A small steel target, a few grams in mass, must travel with a gripper's jaw but sit outside the housing wall. This part links them. Datum: the jaw's side face.

- Jaw: an M3 thread right through a 4.27 mm wall. Another piece slides close behind, so nothing may come out there.
- The housing has a slot 4.6 mm high and 9.2 mm long; the jaw carries the part 2.02 mm each way from its middle.
- The target has a blind hole of 4.1 mm, from 4.9 to 9.6 mm outside the datum. It slides on for setting, then a set screw grips it from the side.
- Fitting is from outside, through the slot, after the jaw is enclosed.
- 1,000 a year.

With only a few grams to carry, size follows from the holes. The shank is 4 mm across: it slides in the target's 4.1 mm hole and clears the slot by 0.3 mm above and below. It is 9.4 mm long and ends 0.2 mm short of the hole's bottom, so the target can be set that much further in.

The M3 thread ends at 4.1 mm, inside the 4.27 mm wall. A relief 1 mm long and 2.3 mm across behind it lets the shoulder pull up flat on the jaw, which squares the pin.

A screwdriver slot in the outer end, 1 mm wide and 0.8 mm deep, allows fitting through the housing wall. Free-cutting steel 11SMnPb30 threads cleanly on a lathe from bright bar; the slot is milled afterwards and the pin blackened.

CAD program (CadQuery, mm):

```python
"""Target pin. Origin at the shoulder; the thread points toward -z."""

import cadquery as cq

M3 = (3, 0.5, 2.5)
EDGE = 0.3  # broken edges and lead-ins
PIN_D, PIN_L, PIN_THREAD, PIN_RELIEF, PIN_DRIVE = 4, 9.4, 4.1, (2.3, 1), (1, 0.8)
HANGING = (True, True, False)


def turned(outline):
    """The solid of an outline of (radius, z) about the z axis."""
    return cq.Workplane("XZ").polyline(outline).close().revolve(360, (0, 0), (0, 1))


r, thread, relief = PIN_D / 2, M3[0] / 2, PIN_RELIEF[0] / 2
pin = turned([(0, -PIN_THREAD), (thread - EDGE, -PIN_THREAD), (thread, EDGE - PIN_THREAD), (thread, -PIN_RELIEF[1]), (relief, -PIN_RELIEF[1]),
              (relief, 0), (r, 0), (r, PIN_L - EDGE), (r - EDGE, PIN_L), (0, PIN_L)])
slot = cq.Workplane("XY", origin=(0, 0, PIN_L - PIN_DRIVE[1])).box(PIN_D, *PIN_DRIVE, centered=HANGING)

result = pin.cut(slot)
```
